- Makes three levers on a spinning head move by the same amount, and passes a spring's force to them.
- Datum: the front end of the hub it slides on, z = 0, rearward positive. Hub: 10.95 mm across.
- Lever tails: 4 mm wide, 120 degrees apart, with outer corners rounded to 2 mm. The rounding's centre goes from radius 7.5, z = −2.3 at rest to radius 8.74, z = −2.4.
- This must push the ring back 1.12 mm, where it meets a stop at z = 8.4.
- Spring: 15 mm outside, 0.8 mm wire, between ring and stop; 6.9 mm long at rest, 1.2 to 1.9 N.
- At 10,000 rpm the tails press it on the stop with about 32 N.
- Housing round it: 27.7 mm bore.
- No oil, as it would foul the work. 5,000 a year.

A cone turns the tails' outward swing into one common slide. At 45 degrees, the swing gives the required 1.12 mm. The cone narrows from 22.1 to 16.5 mm over 2.8 mm, which keeps all three tails on it through the whole travel.

- The bore is 11 mm, 0.05 mm over the hub, and 7.3 mm long, so the ring does not tilt and jam.
- A 13 mm sleeve runs inside the spring with 0.2 mm to spare all round, and its end is the stop face. Total length is 10.08 mm, which leaves exactly the travel at rest.
- The 25 mm rim clears the housing by over 1.3 mm.

The loads are small, so free-cutting steel does, turned straight off the bar. Cone and bore are finished in one chucking; if they ran out of true, the levers would close unevenly. Oil is barred and phosphate alone is no dry lubricant, so the phosphate coat carries a baked-on film of molybdenum disulphide, which lets the ring slide dry. The bore measures 11 mm after coating.

The part in build123d (millimetres):

```python
"""Cone ring. Its spring presses the cone on all three tails, so that they move alike.

z = 0 is the ring's front, which at rest lies 2.8 mm ahead of the hub's front end; z runs rearward.
"""

from math import cos, hypot, radians, sin
from build123d import *

PIVOT_R = 6.5
PIVOT_AT = 2.5
NECK_END = 25.8
HUB_D = 11
CLIP_AT = 34.6
CLIP_W = 1.1
CLIP_T = 1
ARM_W = 4
ARM_H = 5
ARM_UNDER = -2
ARM_END, TAIL_R = 23, 2
ARM_TOP = ARM_UNDER + ARM_H
SWING = 3.4  # degrees; it closes the levers' cutting edges from a circle of 2.5 mm to one of 0.2
RING_R, RING_AT, RING_WEB, RING_SLEEVE = 12.5, 23, 1.5, 13
SHIM_T = 0.5
SHIM_AT = CLIP_AT + CLIP_W - CLIP_T - SHIM_T


def polar(r, angle):
    return r * cos(radians(angle)), r * sin(radians(angle))


def turned(points, rounds=None):
    """A solid of revolution about Z from (radius, z) corners; rounds: {corner's index: radius}."""
    with BuildPart(mode=Mode.PRIVATE) as body:
        with BuildSketch(Plane.XZ) as section:
            Polygon(*points, align=None)
            for corner, radius in (rounds or {}).items():
                fillet(section.vertices().sort_by_distance(points[corner])[0], radius)
        revolve(axis=Axis.Z)
    return body.part


def tail_reach(swing):
    """Radius plus height of the spot where a tail meets the ring's cone of 45 degrees, from the head's front face, 25.8 mm ahead of the hub's front end."""
    centre = Vector(ARM_TOP - TAIL_R, 0, ARM_END - TAIL_R).rotate(Axis.Y, swing)
    out, back = polar(TAIL_R, 45)
    return hypot(PIVOT_R + centre.X + out, ARM_W / 2) + PIVOT_AT + centre.Z + back


RING_TRAVEL = round(tail_reach(SWING) - tail_reach(0), 2)
RING_L, CONE_DEPTH, CONE_R = SHIM_AT - RING_TRAVEL - RING_AT, NECK_END - RING_AT, round(tail_reach(0) - RING_AT, 2)

bore, rim = HUB_D / 2, CONE_DEPTH + RING_WEB
with BuildPart() as ring:
    add(turned([(CONE_R, 0), (RING_R, 0), (RING_R, rim), (RING_SLEEVE / 2, rim), (RING_SLEEVE / 2, RING_L), (bore, RING_L),
                (bore, CONE_DEPTH), (CONE_R - CONE_DEPTH, CONE_DEPTH)]))

result = ring.part
```
